- Purpose: hold apart the inner rings of two matched angular contact bearings, 30 x 55 x 13 mm, mounted back to back at the nose of a spindle.
- Shaft journal: 30 mm, ground.
- Inner rings: 38.3 mm outside diameter at their faces, with 0.6 mm edge chamfers.
- Outer rings: held apart by a separate fixed ring, 10 mm long with a 47 mm bore.
- The bearings' light preload holds only if both rings are equally long within 0.001 mm.
- Load: the clamping force of a shaft nut, at up to 24,000 rpm.
- Greased, closed space.
- 1,500 a year.

Length is what matters here: an error of a few thousandths would change the preload. The ring is 10 mm long, turned from 100Cr6, hardened to 58 HRC so that the clamped faces don't bed in, and ground. It is then lapped together with the fixed ring it works beside, which makes the two equal more surely than measuring each alone.

The bore is 30.02 mm, so the ring slides on the journal without play that would upset the balance. The outside is 36 mm. That supports most of the inner rings' faces, stays inside their 38.3 mm edge and leaves 5.5 mm to the fixed ring. Edge chamfers are only 0.3 mm, to keep the faces wide.

The part in FreeCAD (millimetres):

```python
"""Inner spacer. It is lapped together with its outer spacer, to the same length within 0.001, which keeps the bearings' preload."""

import FreeCAD as App
import Part
from FreeCAD import Vector

SLIP = 0.02
FRONT_BORE = 30
SPACER_L = 10
INNER_SPACER_D = 36

bore = FRONT_BORE + SLIP
d = INNER_SPACER_D
length = SPACER_L
edge = 0.3

spacer = Part.makeCylinder(d / 2, length).cut(Part.makeCylinder(bore / 2, length))
rims = [e for e in spacer.Edges if isinstance(e.Curve, Part.Circle)]

result = spacer.makeChamfer(edge, rims)
Part.show(result)
```
